- Closes the front of a vacuum pump's last chamber and carries the end of its rotor.
- Datum: shaft axis, y up, z forward from the chamber's front face.
- Chamber: 52 mm bore centred at y −5, with vacuum inside. Oil at room pressure surrounds the plate.
- Rotor: 16.96 mm journal reaching to z 7, with a small radius at its root; 3,440 rpm. The bearing takes half of 0.1 MPa x 41.9 x 14 = 59 N.
- Six M6 screws clamp the pump through this plate, at (±34, 4), (±32, −21) and (±34, −9). Their heads bear on its front. The chamber's wall is shifted slightly when gaps are set.
- A sheet baffle, 0.8 mm thick, hangs on the front with M4 x 8 screws at (±22, 21).
- Room: x ±47 down to y −31, ±35 at y −40; window fittings begin at z 16.
- Quantity: 20,000 a year.

Oil stands against the front of this plate and vacuum behind it, so the bearing is a blind hole. A through bore would give the oil a short way along the journal into the chamber.

The hole is 17 mm wide and 8 mm deep. It leaves the journal 0.04 mm of play and 1 mm of end room. The pressure on it is about 30 / (17 x 6) = 0.29 MPa. A 0.5 mm chamfer clears the journal's root radius. At 12 mm the plate keeps a 4 mm floor, and 1 bar stresses that by only 1.24 x 0.1 x 8.5² / 4² = 0.6 MPa.

It is pressed and sintered from steel with its outline and screw holes, then tapped and ground flat. The M4 threads go right through, but they lie 6 mm outside the chamber's bore and so open no leak. The six clamping holes are 6.6 mm, which lets the parts shift while gaps are set.

The part in OpenSCAD (millimetres):

```openscad
// End plate.

$fn = 96;

STACK = [16, 30, 16, 14, 12];  // drive plate, first stator, middle plate, second stator, end plate
PLATE_TOP = 29;  // the flat top lies under the oil
PLATE_X = 41;
PLATE = [
    [12, -37], [37, -26], [PLATE_X, -12], [PLATE_X, 8], [44, 14], [44, PLATE_TOP],
    [-35, PLATE_TOP], [-PLATE_X, 10], [-PLATE_X, -12], [-37, -26], [-12, -37]
];
JOURNAL = 17;
BOLTS = [[-34, 4], [34, 4], [32, -21], [-32, -21]];
TIES = [[-34, -9], [34, -9]];
END_BORE = 8;
BORE_CHAMFER = 0.5;  // the chamfers clear the radius that grinding leaves at a journal's root
BAFFLE_SCREWS = [[-22, 21], [22, 21]];
eps = 0.01;

// Rounds the outer and the inner corners.
module outline(points, radius) {
    offset(r = radius) offset(delta = -radius)
        offset(r = -radius) offset(delta = radius)
            polygon(points);
}

module holes(places, d, depth) {
    for (p = places)
        translate([p[0], p[1], -eps])
            cylinder(d = d, h = depth + eps);
}

module slab(height) {
    linear_extrude(height)
        difference() {
            outline(PLATE, 4);
            for (p = concat(BOLTS, TIES))
                translate(p) circle(3.3);
        }
}

// Chamfers the plate's bore on the face that a rotor runs against.
module chamfer_bore() {
    r = JOURNAL / 2 + BORE_CHAMFER;
    translate([0, 0, -eps])
        cylinder(r1 = r + eps, r2 = r - 1, h = 1 + eps);
}

difference() {
    slab(STACK[4]);
    holes([[0, 0]], JOURNAL, END_BORE);
    chamfer_bore();
    holes(BAFFLE_SCREWS, 4, STACK[4] + eps);
}
```
